Each folding arm of a spraying drone is released by pulling back a 6 mm cross pin, and this is the finger grip at each end of that pin, twelve to a craft and 2,400 a year. The pin has flats about 4.8 mm apart along its whole length, slides on them in slots 5.1 mm high and 15 mm long through two cheeks, stands 0.2 mm proud of each cheek's outer face and has an M3 thread 7 mm deep in each end; a 10 mm screw head beside it comes within 15 mm of the pin's axis, centre to centre. Wet or gloved fingers pull with up to 50 N on each grip, and the pin must not slip out sideways.

A plain turned button does both jobs, gripping and keeping the pin in. I make it 10 mm in diameter: that overlaps the 5.1 mm slot by about 2.4 mm above and below, so the pin cannot leave sideways, and it still clears the neighbouring screw head by 15 − 5 − 5 = 5 mm.

It is 4 mm tall, enough for a fingertip to hook behind. A 3.4 mm through hole takes an M3 screw into the pin; a 10 mm screw then has 6 mm of thread, within the 7 mm available. Set it with medium thread lock: if the rotors' vibration backed it out, the grip would drop off and the pin could slip out sideways. The flat inner face seats on the pin's end, which stands 0.2 mm proud, so tightening does not clamp the cheek.

A 1 mm chamfer takes the edge off for the fingers. 6061 bar turns quickly and can be anodised against the spray.

The model, in OpenSCAD:

```openscad
// Latch knob.

$fn = 96;

CLEAR = 3.4;
KNOB_D = 10;
KNOB_H = 4;
CHAMFER = 1;
eps = 0.01;

module bore(d, depth) {
    translate([0, 0, -eps])
        cylinder(d = d, h = depth + 2 * eps);
}

difference() {
    union() {
        cylinder(d = KNOB_D, h = KNOB_H - CHAMFER);
        translate([0, 0, KNOB_H - CHAMFER])
            cylinder(r1 = KNOB_D / 2, r2 = KNOB_D / 2 - CHAMFER, h = CHAMFER);
    }
    bore(CLEAR, KNOB_H);
}
```
